- Cushions the outside of the thigh, just above the knee, against a stiff cuff on a powered leg brace.
- Cuff: inner face of 71 mm radius. From the middle of its strap it reaches 48 mm up and 28 mm down.
- A 45 mm strap passes round bars 47° to each side of the cuff's middle. The strap's openings reach 14 mm inward from each bar's centre and must stay free.
- Thigh: about 130 mm across here.
- The strap presses the thigh into the cuff, and up to 71 N acts fore and aft at this height.
- Sweat and daily wear; it should come off for washing.
- Eight a year.

Between a 71 mm cuff and a thigh of about 65 mm radius there is room for 5 mm of foam. I cut it from sheet and curve it over a warm form, so that it lies in the cuff without springing flat or wrinkling on its inner side.

It spans 35° to each side, about 84 mm round its middle. That stops it just short of the strap's openings, where foam would jam the webbing. Its height is 53 mm, 4 mm more than the strap above and below, so the strap's pull lands on foam. The cuff's top 21.5 mm stays bare, and only the foam's thickness holds the thigh off its upper edge, which slopes down at both sides; if that rubs, a strip of the same foam, 84 mm wide and 20 mm high, with its upper corners trimmed to the slopes, covers it. It also stays inside the cuff's lower end, with 1.5 mm to spare. Hook-and-loop tape holds it, so it peels off for washing.

The part in FreeCAD (millimetres):

```python
"""Lower cuff pad."""

import math

import FreeCAD as App
import Part
from FreeCAD import Vector

HINGE_Z = -8.3
LINK_T = 6
LINK_FACE = HINGE_Z + LINK_T / 2
SLEEVE_BACK = 4
LINER_T = 1.5
LINER_SINK = 1
LINER_PLAY = 0.2
GUIDE_GAP = LINER_T - LINER_SINK + LINER_PLAY
GUIDE_Z = LINK_FACE - LINK_T - GUIDE_GAP
SEAT_Z = GUIDE_Z - SLEEVE_BACK
CUFF_WALL = 4
CUFF_PAD_T = 5
BAR_D = 7
CUFF_SLOT = 3.5
LOWER_CUFF = dict(thigh=66, stand=6, bar=47, width=45)


def cuff_centre(cuff):
    """The cuff's axis, at y = 93. The pad is drawn from above: x backward, y inward toward the thigh, z up from the strap's middle."""
    return -SEAT_Z + cuff["stand"] + CUFF_PAD_T + cuff["thigh"]


def cuff_pad(cuff):
    radius = cuff["thigh"] + CUFF_PAD_T / 2
    half = math.radians(cuff["bar"]) - (BAR_D + 2 * CUFF_SLOT) / radius
    width = cuff["width"] + 2 * CUFF_WALL
    inner, outer = radius - CUFF_PAD_T / 2, radius + CUFF_PAD_T / 2

    def point(r, angle):
        return Vector(r * math.sin(angle), cuff_centre(cuff) - r * math.cos(angle), -width / 2)

    profile = Part.Wire([
        Part.Arc(point(outer, -half), point(outer, 0), point(outer, half)).toShape(),
        Part.LineSegment(point(outer, half), point(inner, half)).toShape(),
        Part.Arc(point(inner, half), point(inner, 0), point(inner, -half)).toShape(),
        Part.LineSegment(point(inner, -half), point(outer, -half)).toShape(),
    ])
    return Part.Face(profile).extrude(Vector(0, 0, width))


side = "left"

piece = cuff_pad(LOWER_CUFF)
if side == "right":
    piece = piece.mirror(Vector(0, 0, 0), Vector(0, 1, 0))

result = piece
Part.show(result)
```
